A glass vacuum chamber is closed by this lid, which also carries 24 cartridge fittings. Datum: centre of the underside.

- Chamber rim: 298 x 100 mm outside with 5 mm corner radii, 266 x 72 inside with 8 mm radii, ground flat. The lid must centre itself on it.
- Gasket: foam sheet 5 mm thick, cut to suit, held without glue. It gives 30% at working load.
- Fittings: two rows of 12, pitch 21 mm, at y = ±20.5. Under each flange come a sealing band, 6.6 x 3 mm, then a 1/4-28 thread from 3.5 to 15.5 mm. The outlet cone starts at 19 mm and must be wholly free.
- Four legs, 10 mm across, M6 studs 13.5 mm long, at (±155, ±57).
- Vacuum 68 kPa; lifted off by hand once vented.
- Drips of alcohols, acetonitrile, hexane.
- 500 a year.

The fittings set the thickness: their outlet cones start 19 mm below the flange, so I use 19 mm sheet. White PP bears the drips, and at this volume I mill it, underside first.

A groove takes gasket and rim. It is 300 x 102 mm outside, so the rim has 1 mm of play and centres the lid. It is 18 mm wide and 8 mm deep; the foam squeezes to 3.5 mm and the rim still enters by 4.5 mm. The 11 mm left above the groove sees about 1.3 MPa across the 86 mm span, which is low for PP.

Each port starts with a seat reamed to 6.5 mm, 4 mm deep. The fitting's band goes in 0.1 mm tight and seals there. The thread follows, then a 7 mm relief at the underside.

The leg holes are blind, threaded 15 mm deep, so the studs seat on their shoulders and spills on top can't run through. The lid measures 340 x 144 mm to take the legs outside the rim.

The model, in build123d:

```python
"""Lid."""

from build123d import *

UP = (Align.CENTER, Align.CENTER, Align.MIN)
DOWN = (Align.CENTER, Align.CENTER, Align.MAX)
GLASS_L = 298
GLASS_W = 100
LID_L, LID_W, LID_T, LID_R, LID_BEVEL = 340, 144, 19, 6, 4
GROOVE_PLAY, GROOVE_W, GROOVE_DEPTH, GROOVE_R = 1, 18, 8, 6
GROOVE = (GLASS_L + 2 * GROOVE_PLAY, GLASS_W + 2 * GROOVE_PLAY, GROOVE_R)
ISLAND = (GROOVE[0] - 2 * GROOVE_W, GROOVE[1] - 2 * GROOVE_W, GROOVE_R)
PORTS_A_ROW, PORT_PITCH, ROW_PITCH = 12, 21, 41
PORTS = [((i - (PORTS_A_ROW - 1) / 2) * PORT_PITCH, side * ROW_PITCH / 2) for side in (-1, 1) for i in range(PORTS_A_ROW)]
PORT_SEAT_D, PORT_SEAT_DEPTH, PORT_RELIEF_D, PORT_RELIEF_DEPTH = 6.5, 4, 7, 3  # the seat is reamed
LEG_X = 155
LEG_Y = 57
LEGS = [(i * LEG_X, j * LEG_Y) for j in (-1, 1) for i in (-1, 1)]
STUD_D = 6
STUD_PITCH = 1
LEG_THREAD_DEPTH, LEG_HOLE_DEPTH = 15, 16.5
EDGE = 0.5
PORT_D = 6.35

with BuildPart() as lid:
    with BuildSketch():
        RectangleRounded(LID_L, LID_W, LID_R)
    extrude(amount=LID_T)
    chamfer(lid.edges().group_by(Axis.Z)[-1], LID_BEVEL)
    chamfer(lid.edges().group_by(Axis.Z)[0], EDGE)
    with BuildSketch():  # takes the gasket and the chamber's rim
        RectangleRounded(*GROOVE)
        RectangleRounded(*ISLAND, mode=Mode.SUBTRACT)
    extrude(amount=GROOVE_DEPTH, mode=Mode.SUBTRACT)
    with Locations(*PORTS):
        Cylinder(PORT_D / 2, LID_T, align=UP, mode=Mode.SUBTRACT)
        Cylinder(PORT_RELIEF_D / 2, PORT_RELIEF_DEPTH, align=UP, mode=Mode.SUBTRACT)
        with Locations((0, 0, LID_T)):
            Cylinder(PORT_SEAT_D / 2, PORT_SEAT_DEPTH, align=DOWN, mode=Mode.SUBTRACT)
    with Locations(*LEGS):
        Cylinder(STUD_D / 2, LEG_THREAD_DEPTH, align=UP, mode=Mode.SUBTRACT)
        Cylinder((STUD_D - STUD_PITCH) / 2, LEG_HOLE_DEPTH, align=UP, mode=Mode.SUBTRACT)

result = lid.part
```
